- Locks a ratchet wheel against a rope's pull in a wearable clutch, once a stride.
- Datum: the pawl's own shaft; x right, y up, mm.
- Ratchet: centre at (25.5, 12.5); saw teeth at 9 degree pitch, tips at radius 12, roots at 10.8, steep faces radial, 3.04 thick. The load drives its near side downward with 6.5 N m at most.
- Shaft: 6 across with a flat 2.6 from centre, facing up (+y) while the pawl is engaged; it turns with the pawl.
- Along the shaft there is 5.2 of room from a shoulder; the ratchet lies from 1.5 to 4.54 above that shoulder.
- A weak actuator places the pawl, so the load itself must keep it engaged.
- Released position: 10 degrees away from the teeth.
- Open to sweat and dust. Four a year.

With a weak actuator the geometry has to do the holding. The tip meets a tooth 14.5 mm to the right of the shaft and 14.7 mm above it. The tooth's push then passes about 11 mm to the side that turns the tip further in, until it rests in the root.

There the pawl works as a strut. 6.5 N m at 10.8 mm is 600 N along the tooth's path, and about 740 N along the line from tip to shaft. The claw is curved and nearly 9 mm deep at mid-length, so thrust and bending together make only some 60 MPa there. The tip is what wears, so I cut the profile by laser from 420 stainless and harden it to 50 HRC.

At 4.76 mm thick it overlaps the ratchet on both faces and keeps 0.4 mm of play in the room given. The hole has a flat to match the shaft, with a little clearance for bonding. Ten degrees of lift moves the tip 3.6 mm, three times the tooth's height.

CAD program (FreeCAD, mm):

```python
"""Pawl."""

from math import cos, radians, sin

import FreeCAD as App
import Part
from FreeCAD import Vector

ROPE_R = 18.5
PULLEY_AT = Vector(ROPE_R, -36, 0)
PAWL_AT = Vector(-7, -48.5, 0)
TEETH, TOOTH_TIP, TOOTH_ROOT, TOOTH_TURN = 40, 12, 10.8, 165
PAWL_T = 4.76
PAWL_HUB = 5.6
PAWL_SLACK = 3.3
SHAFT_D = 6
SHAFT_FLAT = 2.6


def polar(r, turn, about=Vector(0, 0, 0)):
    return about + Vector(r * cos(radians(turn)), r * sin(radians(turn)), 0)


def tangent_arc(start, tangent, end):
    """An arc that leaves start along the unit vector tangent and stops at end."""
    chord = end - start
    along = Vector(chord).normalize()
    to_middle = (tangent + along).normalize()
    middle = start + to_middle * (chord.Length / 2 / to_middle.dot(along))
    return Part.Arc(start, middle, end).toShape()


def flatted(d, flat):
    """A round with a flat on its +Y side."""
    x = (d * d / 4 - flat * flat) ** 0.5
    left, right = Vector(-x, flat, 0), Vector(x, flat, 0)
    return Part.Face(Part.Wire([
        Part.Arc(left, Vector(0, -d / 2, 0), right).toShape(),
        Part.LineSegment(right, left).toShape(),
    ]))


def pawl_back():
    """The pawl's tip, and the shoulder where the arc of its back ends, about its shaft."""
    step = 360 / TEETH
    root = polar(TOOTH_ROOT, TOOTH_TURN, PULLEY_AT)
    crest = polar(TOOTH_TIP, TOOTH_TURN + step, PULLEY_AT)
    tip = root + (crest - root) * (PAWL_SLACK / step) - PAWL_AT
    shoulder = tip + polar(2.4, TOOTH_TURN + PAWL_SLACK + 3)
    return tip, shoulder


def pawl_outline():
    tip, shoulder = pawl_back()
    back_start = Vector(-PAWL_HUB, 0, 0)
    hub_start, hub_end = polar(PAWL_HUB, -60), polar(PAWL_HUB, -8)
    tail, heel = Vector(-1.5, -7, 0), polar(PAWL_HUB, 210)
    return Part.Face(Part.Wire([
        tangent_arc(back_start, Vector(0, 1, 0), shoulder),
        Part.LineSegment(shoulder, tip).toShape(),
        tangent_arc(hub_end, polar(1, 82), tip),
        Part.Arc(hub_start, polar(PAWL_HUB, -34), hub_end).toShape(),
        Part.LineSegment(hub_start, tail).toShape(),
        Part.LineSegment(tail, heel).toShape(),
        Part.Arc(heel, polar(PAWL_HUB, 195), back_start).toShape(),
    ]))


pawl = pawl_outline().extrude(Vector(0, 0, PAWL_T))
bore = flatted(SHAFT_D + 0.15, SHAFT_FLAT + 0.05).extrude(Vector(0, 0, PAWL_T))

result = pawl.cut(bore)
Part.show(result)
```
